- Covers a four-compartment culture dish in a humid incubator at 37 °C: gas in, falling dust out, samples visible from above.
- Datum: the dish's axis and the top of its rim. The rim is 35 mm inside and 36.8 outside. The neck widens to 37 at a shoulder 5.4 below.
- Dividing walls end 0.4 below the rim; the lid must never touch them.
- Lid handlers need about 40 mm outside, 6 to 10.5 high, and 1 to 3 wider inside than the neck. They place it up to 1 mm off centre, at any rotation.
- It must lift off without the dish.
- The next dish stands on top. Its foot is 37.6 across at the sole and flares at about 45 degrees to 38.8. Four filled dishes above weigh 0.45 N.
- Irradiated, used once; 500,000 a year.

A loose cap does all of this, with no catch or filter. Three ribs 0.4 high stand under the ceiling, 120 degrees apart, and rest on the rim. They hold a gap for gas, which has to climb inside the skirt first, so dust cannot fall in. The ribs come no lower than the rim, which keeps them 0.4 off the dividing walls.

The skirt is 5 deep and ends 0.8 above the shoulder, so only the ribs touch down. Its 0.9 wall leaves 0.61 of play a side round the neck, and a lead-in 0.5 wide catches a lid set down 1 mm out.

On top, a ring 0.4 high and 38.8 inside keeps the next foot from sliding. The skirt stiffens the top between the ribs under the stack.

It is moulded in clear medical polystyrene with an even wall and 1 degree of draft. Parting and gate are at the skirt's edge, leaving the top clear.

The model, in CadQuery:

```python
"""Lid, top up on the dish's axis. Z = 0 is the skirt's edge; the closed dish's rim is at z = 4.6."""

from math import hypot, radians, tan
import cadquery as cq

DRAFT = 1
SLOPE = tan(radians(DRAFT))
EDGE_R = 0.15  # edges of the stacking ring
LID_D, LID_DEPTH = 40, 5  # dish 35 lid: 1 to 3 wider inside than the neck, 6 to 10.5 high
LID_WALL = 0.9
LEAD_W, LEAD_H = 0.5, 1  # lead-in of the mouth
RING_W, RING_H = 0.5, 0.4  # stacking ring, takes the foot of the next dish
RIBS, RIB_ANGLE = 3, 40
RIB_FROM_R, RIB_W = 16, 0.6
RIB_H = 0.4  # the vent gap over the rim
MOUTH_R = LID_D / 2 - LID_WALL
LIP_R = MOUTH_R + LEAD_W
SKIRT_MID_R = MOUTH_R + LID_WALL / 2
LID_H = LID_DEPTH + LID_WALL + RING_H


def is_inner_corner(edge):
    """Whether the edge is the ceiling's corner or the root of the stacking ring."""
    return LID_DEPTH - 0.01 < edge.Center().z < deck_z + 0.01


def is_rib_end(edge):
    """Whether the edge is where a rib meets the inside of the skirt."""
    center = edge.Center()
    return (
        LID_DEPTH - RIB_H - 0.01 < center.z < LID_DEPTH - LID_WALL / 4
        and hypot(center.x, center.y) > ceiling_corner[0] - LID_WALL / 4
    )


top_r, deck_z = LID_D / 2 - LID_H * SLOPE, LID_H - RING_H
ring = [(top_r, LID_H), (top_r - RING_W, LID_H)]
ceiling_corner = (MOUTH_R - LID_DEPTH * SLOPE, LID_DEPTH)
lead_in = [(MOUTH_R - LEAD_H * SLOPE, LEAD_H), (LIP_R, 0)]
ring_root = (top_r - RING_W - RING_H * SLOPE, deck_z)

# Top, skirt and stacking ring
lid = (
    cq.Workplane("XZ")
    .polyline([(0, LID_DEPTH), ceiling_corner, *lead_in, (LID_D / 2, 0), *ring,
               ring_root, (0, deck_z)])
    .close()
    .revolve(360, (0, 0, 0), (0, 1, 0))
    .edges(">Z").fillet(EDGE_R)
    .edges("%CIRCLE").filter(is_inner_corner).fillet(LID_WALL / 4)
)

# Vent ribs, which rest on the dish's rim
ribs = (
    cq.Workplane("XY", origin=(0, 0, LID_DEPTH))
    .polarArray((RIB_FROM_R + SKIRT_MID_R) / 2, RIB_ANGLE, 360, RIBS)
    .slot2D(SKIRT_MID_R - RIB_FROM_R, RIB_W)
    .extrude(-RIB_H, taper=10 * DRAFT)
)
lid = lid.union(ribs).edges().filter(is_rib_end).fillet(RIB_H / 4)

result = lid
```
